This is the servo's frame: it holds the motor and places the gears. X runs from the output axis, Z from the servo's base.

- Covers meet it at Z 4.0 and 26.5. Four 2 mm screws pass through on 35.9 × 15.6 mm, centred at X 10.15.
- Motor: X 20.45, 17 × 19 mm, face at Z 24.5; boss 6.5 × 1.5 mm, M2 holes 12 mm apart across.
- Potentiometer: X 0, 13 × 4.5 mm, top at Z 25.5; its 3 mm shaft rises to Z 33.3. A key 2 mm wide stands out 0.8 mm toward −X; two 2 × 5 mm screws hold it by its rim.
- Bearing, 6 mm bore, 3 mm wide: X 0, underside Z 28.7, 200 N sideways.
- Bushes 3.2 × 1.6 mm: X 11, top Z 27.3, 115 N; X 20, top Z 31.3, 20 N.
- A 16.3 mm wheel at X 11, Z 27.35 to 28.35, meets the motor's 3.84 mm pinion, whose top is at Z 28.45.
- A gear with an 8 mm hollow, roof at Z 31.35, turns over the X 20 bush.
- Board: top face Z 10, X −8.7 to 11.7.
- Lead: leaves through a rubber grommet in the end wall at X −10.1; its neck, 5.6 mm wide and 3 mm high, is centred on Z 4.0.

The bay opening is 41.5 × 21 mm. We need 100,000 a year.

One moulding has to hold every axis, so I use PA6-GF30 with 1.1 mm walls, 0.5° draft and a deck from Z 25.5 to 27.1.

The bearing sits on a hollow post whose 3.3 mm bore passes the potentiometer's shaft. Five gussets lead its bending into the deck, and a flat at X 2.65 clears the large wheel, which reaches X 2.87.

The X 20 bush stands almost over the motor's axis. A 7.4 mm tower carries it above the pinion, inside the 8 mm hollow, and is open toward the wheel so that the teeth can meet.

Motor, potentiometer and bearing locate on five crush ribs each, 0.1 mm tight across the seat. The motor's pilot stays closed all round, below the window for the wheel. The deck is a plinth with ribs of its own, which centre the top cover.

A partition and two short ribs end at Z 10 as ledges for the board. The screw channels are cored from both seams.

CAD program (FreeCAD, mm):

```python
"""Middle case."""

import FreeCAD as App
import Part
from FreeCAD import Vector
from math import cos, radians, sin, tan

CASE_L, CASE_W, CASE_R = 40.5, 20.2, 0.8  # at the lower seam, where it is widest
CASE_X = (CASE_L - CASE_W) / 2  # middle of the case; the output is as far from the lead end as from the sides
DRAFT = 0.5
LOW_SEAM = 4.0
SEAM = 26.5
TAPER = (SEAM - LOW_SEAM) * tan(radians(DRAFT))
TOP_L = CASE_L - 2 * TAPER
TOP_W = CASE_W - 2 * TAPER
WALL = 1.1
TOP_WALL = 1.0
ROOF = 1.2
EDGE_R = 0.3
FINE_R = 0.15
SLIP, FILM = 0.1, 0.05  # play on each side of a moulded register, and between faces that run on each other
SEAT_PLAY, CRUSH, CRUSH_R, CRUSH_RIBS = 0.02, 0.1, 0.4, 5  # the wall's play and the ribs' interference, both across the seat
PLINTH_RIBS = (4, 9.0)  # how many stand along each side of the deck, and their pitch
SHIFT = 0.4
# gears: module, teeth, profile shift
MOTOR_PINION, LOWER_WHEEL = (0.3, 10, SHIFT), (0.3, 53, -SHIFT)  # 12 : 64 would need a hob of module 0.25
FAR_PINION, UPPER_WHEEL = (0.3, 11, SHIFT), (0.3, 49, -SHIFT)
UPPER_PINION, OUTPUT_WHEEL = (0.4, 13, SHIFT), (0.4, 42, -SHIFT)


def centres(pinion, wheel):
    return pinion[0] * (pinion[1] + wheel[1]) / 2


def tip_d(gear):
    module, teeth, shift = gear
    return module * (teeth + 2 + 2 * shift)


CENTRE_X = centres(UPPER_PINION, OUTPUT_WHEEL)
FAR_X = CENTRE_X + centres(FAR_PINION, UPPER_WHEEL)
MOTOR_X = CENTRE_X + centres(MOTOR_PINION, LOWER_WHEEL)
DECK, DECK_UNDER = 27.1, 25.5
LOWER_Z = 27.35
BELL_TOP = 31.35
OUTPUT_Z = 28.7
BREAK, LEAD_IN = 0.1, 0.3
BUSH_L = 1.6
BUSH_SEAT = 3.17
BUSH_PROUD = 0.1
BUSH_BOSS_D = 5.4
DECK_BUSH_Z = LOWER_Z - FILM - BUSH_L
TOWER_BUSH_Z = BELL_TOP - FILM - BUSH_L
LOWER_BEARING_BORE = 6  # MR126, static rating 295 N
TOWER_D, TOWER_TOP, TOWER_ROOM_D, TOWER_ROOM_TOP, TOWER_FACE_X, TOWER_BOSS_D, SHUT_OFF = 7.4, 29.8, 4.8, 28.9, 19.3, 6.25, 3
POST_STEP_D, POST_FLAT_X, POST_BORE, POST_TOP = 7.4, 2.65, 3.3, 31.3
GUSSET_T, GUSSET_H, GUSSET_L, GUSSET_ANGLES = 1.6, 1.3, 8.2, (90, 135, 180, 225, 270)
STUD_D, STUD_H, STUD_PLAY, STUD_ANGLE = 1.2, 0.55, 0.2, 50
PARTITION_X, PARTITION_T, LEDGE_X, LEDGE_L, LEDGE_Y = 11.1, 0.85, -3.9, 0.9, 7.9
MOTOR_Z = 24.5
MOTOR_BOSS_D = 6.5
MOTOR_BOSS_H = 1.5
MOTOR_HOLES = 12.0
MOTOR_SCREW_Z, MOTOR_SCREW_SEAT = 26.3, 4.3
POT_D = 13.0
POT_H = 4.5
POT_KEY = (0.8, 2.0, 1.5)
POT_Z = DECK_UNDER - POT_H
POT_RING_T, POT_RING_H, POT_SCREW_R, POT_SCREW_ANGLE = 1.0, 3.0, 8.4, 38
POT_SCREW_L = 5
SCREW_D, SCREW_HOLE, SCREW_PILOT, SCREW_BOSS_R, SCREW_INSET = 2.0, 2.2, 1.7, 2.0, 2.3
SCREW_X, SCREW_Y = CASE_L - 2 * SCREW_INSET, CASE_W - 2 * SCREW_INSET
BOARD_Z = 9.0
BOARD_T = 1.0
NOTCH = (5.3, 2.6)  # squeezes the neck's rubber by a fifth, so that it grips the lead
QUADRANTS = ((1, 1, 0), (-1, 1, 90), (-1, -1, 180), (1, -1, 270))


def grid(dx, dy, nx, ny):
    return [Vector((i - (nx - 1) / 2) * dx, (j - (ny - 1) / 2) * dy, 0) for i in range(nx) for j in range(ny)]


def screw_places(z=0.0):
    return [Vector(CASE_X + i * SCREW_X / 2, j * SCREW_Y / 2, z) for i in (-1, 1) for j in (-1, 1)]


def pot_screw_places(z=0.0):
    angle = radians(POT_SCREW_ANGLE)
    return [Vector(POT_SCREW_R * cos(angle), side * POT_SCREW_R * sin(angle), z) for side in (-1, 1)]


def motor_screw_places(z=0.0):
    return [Vector(MOTOR_X, side * MOTOR_HOLES / 2, z) for side in (-1, 1)]


def joined_arcs(z, arcs):
    """A closed wire of arcs (x, y, radius, start, end) about the middle of the case, joined by lines."""
    points = [
        [Vector(CASE_X + x + r * cos(radians(a)), y + r * sin(radians(a)), z) for a in (start, (start + end) / 2, end)]
        for x, y, r, start, end in arcs
    ]
    edges = []
    for arc, following in zip(points, points[1:] + points[:1]):
        edges.append(Part.Arc(*arc).toShape())
        edges.append(Part.LineSegment(arc[2], following[0]).toShape())
    return Part.Wire(edges)


def case_outline(z, inset, length, width, radius):
    x, y = length / 2 - radius, width / 2 - radius
    return joined_arcs(z, [(i * x, j * y, radius - inset, a, a + 90) for i, j, a in QUADRANTS])


def room_outline(z, inset, length, width, boss_r):
    """The inside of the walls, less a screw boss that fills each corner."""
    x, y = SCREW_X / 2, SCREW_Y / 2
    arcs = []
    for i, j, a in QUADRANTS:
        corner = [
            (i * (length / 2 - EDGE_R), j * (y - boss_r - EDGE_R), EDGE_R - inset, a, a + 90),
            (i * x, j * y, boss_r + inset, a + 270, a + 180),
            (i * (x - boss_r - EDGE_R), j * (width / 2 - EDGE_R), EDGE_R - inset, a, a + 90),
        ]
        arcs += corner if i == j else corner[::-1]
    return joined_arcs(z, arcs)


def rib_outline(z, inset, x, thick, y0, y1):
    x0, x1 = x - thick / 2 + inset, x + thick / 2 - inset
    y0, y1 = y0 + inset, y1 - inset
    return Part.makePolygon([Vector(x0, y0, z), Vector(x1, y0, z), Vector(x1, y1, z), Vector(x0, y1, z), Vector(x0, y0, z)])


def drafted(outline, z, height, *sizes, edge=0.0, angle=DRAFT):
    """An outline drawn upward with draft; edge rounds its top."""
    inset = height * tan(radians(angle))
    block = Part.makeLoft([outline(z, 0, *sizes), outline(z + height, inset, *sizes)], True, True)
    if edge:
        block = block.makeFillet(edge, [e for e in block.Edges if e.CenterOfMass.z > z + height - 0.01])
    return block


def peg(d, z0, z1, x=0.0, y=0.0, edge=0.0, angle=DRAFT):
    """A drafted round, d across at z0 and thinner toward z1."""
    height = abs(z1 - z0)
    cone = Part.makeCone(d / 2, d / 2 - height * tan(radians(angle)), height, Vector(x, y, z0), Vector(0, 0, 1 if z1 > z0 else -1))
    if edge:
        cone = cone.makeFillet(edge, [e for e in cone.Edges if abs(e.CenterOfMass.z - z1) < 0.01])
    return cone


def ribbed(z, d, height, x=0.0, turn=180, post=False):
    """The bore for a round of this diameter, or the post for such a bore, with its crush ribs."""
    side = -1 if post else 1
    seat = Part.makeCylinder((d + side * SEAT_PLAY) / 2, height, Vector(x, 0, z))
    r = d / 2 + side * (CRUSH_R - CRUSH / 2)
    angles = [radians(turn + i * 360 / CRUSH_RIBS) for i in range(CRUSH_RIBS)]
    ribs = [Part.makeCylinder(CRUSH_R, height, Vector(x + r * cos(a), r * sin(a), z)) for a in angles]
    return seat.multiFuse(ribs).removeSplitter() if post else seat.cut(ribs)


def mouth(z, d, x=0.0):
    """The lead-in of a ribbed bore that opens downward at z."""
    return peg(d + 2 * LEAD_IN, z, z + LEAD_IN + CRUSH, x, angle=45)


def grommet_notch(z):
    """The seat of the grommet's neck in the lead end wall, half on each side of the lower seam."""
    x, r = -CASE_W / 2 - 1, NOTCH[1] / 2
    y = NOTCH[0] / 2 - r
    notch = Part.Wire([
        Part.LineSegment(Vector(x, -y, z - r), Vector(x, y, z - r)).toShape(),
        Part.Arc(Vector(x, y, z - r), Vector(x, y + r, z), Vector(x, y, z + r)).toShape(),
        Part.LineSegment(Vector(x, y, z + r), Vector(x, -y, z + r)).toShape(),
        Part.Arc(Vector(x, -y, z + r), Vector(x, -y - r, z), Vector(x, -y, z - r)).toShape(),
    ])
    return Part.Face(notch).extrude(Vector(WALL + 2, 0, 0))


def screw_channel(z):
    """Half of each screw's channel through the middle case, cored from the seam at z."""
    middle = (LOW_SEAM + SEAM) / 2
    return [peg(SCREW_HOLE + TAPER, z, middle, place.x, place.y) for place in screw_places()]


def middle_case_skin():
    """The outside and, under the top cover, the gear deck."""
    skin = drafted(case_outline, LOW_SEAM, SEAM - LOW_SEAM, CASE_L, CASE_W, CASE_R)
    # the deck is a plinth whose crush ribs centre the top cover
    room_l, room_w = TOP_L - 2 * TOP_WALL, TOP_W - 2 * TOP_WALL
    plinth = drafted(room_outline, SEAM, DECK - SEAM, room_l - 2 * SEAT_PLAY, room_w - 2 * SEAT_PLAY, SCREW_BOSS_R + SLIP, edge=FINE_R)
    skin = skin.fuse(plinth).removeSplitter()
    count, pitch = PLINTH_RIBS
    inset, rib = 2 * CRUSH_R - CRUSH, peg(2 * CRUSH_R, SEAM, DECK - BREAK, CASE_X, edge=2 * BREAK)
    places = grid(pitch, room_w - inset, count, 2) + grid(room_l - inset, pitch, 2, 2)
    skin = skin.multiFuse([rib.translated(place) for place in places]).removeSplitter()
    # post of the lower bearing; a flat clears the lower wheel
    post = Part.makeCylinder(POST_STEP_D / 2, OUTPUT_Z - DECK, Vector(0, 0, DECK))
    post = post.fuse(ribbed(OUTPUT_Z, LOWER_BEARING_BORE, POST_TOP - OUTPUT_Z, post=True)).removeSplitter()
    post = post.common(peg(LOWER_BEARING_BORE + 2 * (POST_TOP - DECK - LEAD_IN), DECK, POST_TOP, angle=45))
    post = post.cut(Part.makeBox(POST_STEP_D, 2 * POST_STEP_D, POST_TOP - DECK + 2, Vector(POST_FLAT_X, -POST_STEP_D, DECK - 1)))
    skin = skin.fuse(post).removeSplitter()
    # gussets lead the post's bending into the walls
    profile = [(0, DECK), (GUSSET_L, DECK), (GUSSET_L - EDGE_R, DECK + GUSSET_H), (0, DECK + GUSSET_H), (0, DECK)]
    gusset = Part.Face(Part.makePolygon([Vector(x, -GUSSET_T / 2, z) for x, z in profile])).extrude(Vector(0, GUSSET_T, 0))
    for angle in GUSSET_ANGLES:
        skin = skin.fuse(gusset.rotated(Vector(0, 0, 0), Vector(0, 0, 1), angle)).removeSplitter()
    # four studs keep the lower wheel in place until the upper pinion's shaft goes through it
    circle, stud = tip_d(LOWER_WHEEL) + STUD_D + 2 * STUD_PLAY, peg(STUD_D, DECK, DECK + STUD_H, CENTRE_X, edge=FINE_R)
    places = grid(circle * cos(radians(STUD_ANGLE)), circle * sin(radians(STUD_ANGLE)), 2, 2)
    skin = skin.multiFuse([stud.translated(place) for place in places]).removeSplitter()
    # tower over the motor pinion, which carries the far gear's lower bush
    tower = Part.makeCylinder(TOWER_D / 2, TOWER_TOP - DECK, Vector(FAR_X, 0, DECK))
    tower = tower.common(Part.makeBox(TOWER_D, 2 * TOWER_D, TOWER_TOP - DECK + 2, Vector(TOWER_FACE_X, -TOWER_D, DECK - 1)))
    skin = skin.fuse(tower).removeSplitter()
    skin = skin.fuse(peg(TOWER_BOSS_D, DECK, TOWER_BUSH_Z + BUSH_L - BUSH_PROUD, MOTOR_X, angle=SHUT_OFF)).removeSplitter()
    for place in (Vector(CENTRE_X, 0, DECK_BUSH_Z), Vector(FAR_X, 0, TOWER_BUSH_Z)):
        skin = skin.cut(Part.makeCylinder(BUSH_SEAT / 2, BUSH_L, place))
    for place in motor_screw_places(MOTOR_SCREW_Z):
        skin = skin.cut(Part.makeCylinder(MOTOR_SCREW_SEAT / 2, DECK - MOTOR_SCREW_Z, place))
    return skin.cut(screw_channel(SEAM))


def make_middle_case():
    ledge_z = BOARD_Z + BOARD_T
    case = middle_case_skin()
    case = case.cut(drafted(room_outline, LOW_SEAM, DECK_UNDER - LOW_SEAM, CASE_L - 2 * WALL, CASE_W - 2 * WALL, SCREW_BOSS_R))
    case = case.cut(screw_channel(LOW_SEAM)).removeSplitter()
    # the partition beside the motor and two ribs end as ledges for the board
    span = CASE_W - WALL
    for x, thick, y0, y1 in ((PARTITION_X, PARTITION_T, -span / 2, span / 2), (LEDGE_X, LEDGE_L, LEDGE_Y, span / 2), (LEDGE_X, LEDGE_L, -span / 2, -LEDGE_Y)):
        case = case.fuse(drafted(rib_outline, ledge_z, DECK_UNDER - ledge_z, x, thick, y0, y1, angle=-DRAFT)).removeSplitter()
    # motor pad with its pilot and screw holes, and the boss under the centre bush
    pad_w, pad_h = MOTOR_SCREW_SEAT + WALL, DECK_UNDER - MOTOR_Z
    pad = Part.makeCylinder(MOTOR_BOSS_D / 2 + ROOF, pad_h, Vector(MOTOR_X, 0, MOTOR_Z))
    pad = pad.fuse(Part.makeBox(pad_w, span, pad_h, Vector(MOTOR_X - pad_w / 2, -span / 2, MOTOR_Z))).removeSplitter()
    case = case.fuse(pad).removeSplitter()
    case = case.fuse(peg(BUSH_BOSS_D, DECK_UNDER, MOTOR_Z + BREAK, CENTRE_X)).removeSplitter()
    pilot_top = MOTOR_Z + MOTOR_BOSS_H + BREAK
    case = case.cut(ribbed(MOTOR_Z, MOTOR_BOSS_D, pilot_top - MOTOR_Z, MOTOR_X))
    case = case.cut(mouth(MOTOR_Z, MOTOR_BOSS_D, MOTOR_X))
    case = case.cut(peg(TOWER_ROOM_D, MOTOR_Z, TOWER_ROOM_TOP, MOTOR_X))
    for place in motor_screw_places(MOTOR_Z):
        case = case.cut(Part.makeCylinder(SCREW_HOLE / 2, DECK - MOTOR_Z, place))
    # window through which the lower wheel reaches the motor pinion; it starts above the pilot, which is closed all round
    case = case.cut(Part.makeBox(TOWER_D, TOWER_D, TOWER_ROOM_TOP - DECK, Vector(TOWER_FACE_X - TOWER_D, -TOWER_D / 2, DECK))).removeSplitter()
    foot = TOWER_BOSS_D + 2 * (DECK - pilot_top) * tan(radians(SHUT_OFF))
    window = peg(foot, pilot_top, DECK, MOTOR_X, angle=SHUT_OFF)
    window = window.common(Part.makeBox(TOWER_D, TOWER_D, DECK - pilot_top + 2, Vector(TOWER_FACE_X - TOWER_D, -TOWER_D / 2, pilot_top - 1)))
    case = case.cut(window).removeSplitter()
    # keyed socket that grips the potentiometer all round, and two bosses that end short, so that the screws' heads bear on its rim
    socket_z = DECK_UNDER - POT_RING_H
    key_l, key_w = 4 * POT_RING_T, POT_KEY[1] + 2 * SLIP
    socket = Part.makeCylinder(POT_D / 2 + POT_RING_T, POT_RING_H, Vector(0, 0, socket_z))
    socket = socket.cut(Part.makeBox(key_l, key_w, POT_RING_H, Vector(-POT_D / 2 - key_l / 2, -key_w / 2, socket_z)))
    case = case.fuse(socket).removeSplitter()
    for place in pot_screw_places():
        case = case.fuse(peg(2 * SCREW_BOSS_R, DECK_UNDER, POT_Z + SLIP, place.x, place.y)).removeSplitter()
    case = case.cut(ribbed(POT_Z, POT_D, POT_H, turn=0))
    case = case.cut(Part.makeCylinder(POT_D / 2 + SLIP, socket_z - POT_Z, Vector(0, 0, POT_Z)))
    case = case.cut(peg(POT_D + 2 * SLIP, socket_z, socket_z + LEAD_IN, angle=30))
    case = case.cut(peg(POST_BORE, DECK_UNDER, POST_TOP))
    for place in pot_screw_places(POT_Z):
        case = case.cut(Part.makeCylinder(SCREW_PILOT / 2, POT_SCREW_L + SCREW_D / 4, place))
    return case.cut(grommet_notch(LOW_SEAM)).removeSplitter()


result = make_middle_case()
Part.show(result)
```
